Four of these fittings hold a removable wing on the pod of a survey aircraft, so 40 are needed a year. Each takes one M4 × 10 bolt from outside; its axis is the datum.

The pod's wall is 1.5 mm thick and ends 11 mm below the axis. It has two 5.2 mm holes, 20 mm apart and 20 mm below the axis. The wing's root plate, 2 mm thick with a 4.5 mm hole, stands on the wall's upper edge with its inner face in line with the wall's. The fitting sits inside. The wing's underside is 17 mm above the axis.

The wing is lowered from above by one person, who cannot see the fittings. It needs 0.3 mm of play at each root plate and must find its own way down. The worst upward pull, in a 3 g turn, is 50 N on one bolt. The wing comes off often.

Pegs, a boss and a bevel in one small piece, 40 times a year, point to sintered PA12. A machined fitting would take several set-ups.

A 3 mm plate, 32 mm wide at its foot, lies against the wall. Two 5 mm pegs enter the wall's holes and set the position while the glue cures. They also take the pull: 50 / (2 × 19.6 mm²) = 1.3 MPa in shear.

Above the wall the outer face stands back 0.3 mm, which is the play the wing needs. Over the top 7 mm it slopes back to 2 mm, so a root plate that comes down slightly off is led into place.

The boss is 11 mm across and 7.5 mm deep. Its brass insert, 6 mm long, goes in from the inner end, so the bolt pulls it against a ledge and not out of the nylon. The bolt fills the whole insert. The insert's hole is 5.6 mm wide, which is what a usual M4 insert is melted into. In a 5 mm hole it wouldn't start squarely, and the ledge would be only 0.25 mm wide; here it is 0.55 mm, and 2.7 mm of nylon stays round the hole.

The part in CadQuery (millimetres):

```python
"""Wing lug. About its bolt; z runs inward from the pod's side. Heights among the constants count from the wing's leading edge, 15 above the bolt. Two pegs locate it, and its bevel leads the root plate down"""

import cadquery as cq

M4_CLEAR = 4.5
ROOT_BOTTOM = -26
WING_BOLTS, WING_PLAY, WING_LEAD_IN = [(55, -15), (190, -15)], 0.3, (2, 7)  # play a side between the root plates; bevel and its height
POD_T = 1.5
LUG_W, LUG_T, LUG_Z, LUG_BOSS, LUG_INSERT = 32, 3, (-43, -3), (11, 7.5), (4, 6)
LUG_INSERT_HOLE = 5.6  # the M4 insert is melted into it
LUG_PEG = (5, 20, -35)  # a peg's diameter, pitch and height

bottom, seat, peg, top = (z - WING_BOLTS[0][1] for z in (LUG_Z[0], ROOT_BOTTOM, LUG_PEG[2], LUG_Z[1]))
edge = [(LUG_W / 2, bottom), (LUG_W / 2, seat - 4), (LUG_BOSS[0] / 2 + 2, 0), (LUG_BOSS[0] / 2, top)]

boss = cq.Workplane("XY").circle(LUG_BOSS[0] / 2).extrude(LUG_BOSS[1])
relief = (
    cq.Workplane("YZ")
    .polyline([(seat - 1, 0), (top, 0), (top, WING_LEAD_IN[0]), (top - WING_LEAD_IN[1], WING_PLAY), (seat, WING_PLAY)])
    .close()
    .extrude(LUG_W, both=True)
)
pegs = (
    cq.Workplane("XY")
    .pushPoints([(-LUG_PEG[1] / 2, peg), (LUG_PEG[1] / 2, peg)])
    .circle(LUG_PEG[0] / 2)
    .extrude(-POD_T)
)

lug = (
    cq.Workplane("XY")
    .polyline(edge + [(-x, y) for x, y in edge[::-1]])
    .close()
    .extrude(LUG_T)
    .union(boss)
    .cut(relief)
    .union(pegs)
    .faces(">Z")
    .workplane(origin=(0, 0, 0))
    .cboreHole(M4_CLEAR, LUG_INSERT_HOLE, LUG_INSERT[1])
)

result = lug
```
